- Long wall on the room side of a coffee table's storage bin. The lifting top lands on its upper edge.
- Datum: middle of the wall, x along it, z up. It spans 680 mm, flush with the outer faces of two cross walls, and stands 190 mm high on the bottom board.
- The cross walls, 15 mm thick, butt on its inner face at x = ±332.5. Each end has 8 mm holes at z = ±50, leading to 15 mm cam bores 24 mm in, and an 8 mm hole, 20 deep, at z = 0.
- Bottom board: holes for 4 x 40 countersunk screws at x = ±240, under the wall's middle plane.
- Load: up to 400 N down on the upper edge, through rubber bumpers.
- The outer face, both ends and, with the top raised, the upper edge are seen.
- Indoor use; 20,000 a year.

The outer face is the table's front, so no fitting may come through it. The cams are in the cross walls. This wall only needs two 3 mm pilots for their bolts at each joint, with a dowel hole between them to set the height and carry shear.

The pilots are 12 mm deep in 15 mm faced MDF and leave 3 mm under the decor. Two 2.8 mm pilots in the lower edge run 27 mm deep, for screws that enter by 25 mm.

The board is cut on a router and banded on the upper edge and both ends, where it is seen. It is therefore cut 678 mm long and 189 mm high, and the 1 mm bands bring it to size. The lower edge sits on the bottom board and stays bare. A 15 mm edge is wide enough for the 8 mm bumpers to land on.

CAD program (FreeCAD, mm):

```python
"""Near wall."""

import FreeCAD as App
import Part
from FreeCAD import Vector

LENGTH, T = 1000, 15
WALL_H, BAY_W = 190, 305
BAND = 1
NEAR_W = LENGTH - BAY_W - T
BOLT_PILOT = 3
DOWEL_D = 8
DOWEL_SEAT = 10.5
FACE_HOLE = 12  # the deepest hole in a board's face
CAM_Z = (-50, 50)  # from the middle of a wall, where its dowel sits
NEAR_SCREW_X = (-80, 400)
BASE_SCREW = (4, 40)
BASE_PILOT = 2.8
X_RIGHT = (LENGTH - T) / 2
X_DIVIDER = -X_RIGHT + BAY_W + T
X_NEAR = (LENGTH - NEAR_W) / 2

# A board as it is cut: short of its finished size by its bands.
board = Part.makeBox(
    NEAR_W - 2 * BAND,
    T,
    WALL_H - BAND,
    Vector(-NEAR_W / 2 + BAND, -T / 2, -WALL_H / 2),
)

# Where an upright edge butts on a face: two bolts' pilots and a dowel's hole.
seats = [x - X_NEAR for x in (X_DIVIDER, X_RIGHT)]
inward = Vector(0, -1, 0)
holes = [
    Part.makeCylinder(BOLT_PILOT / 2, FACE_HOLE, Vector(x, T / 2, z), inward)
    for x in seats
    for z in CAM_Z
]
holes += [Part.makeCylinder(DOWEL_D / 2, DOWEL_SEAT, Vector(x, T / 2, 0), inward) for x in seats]

underside = -WALL_H / 2
holes += [
    Part.makeCylinder(BASE_PILOT / 2, BASE_SCREW[1] - T + 2, Vector(x - X_NEAR, 0, underside))
    for x in NEAR_SCREW_X
]

result = board.cut(holes)
Part.show(result)
```
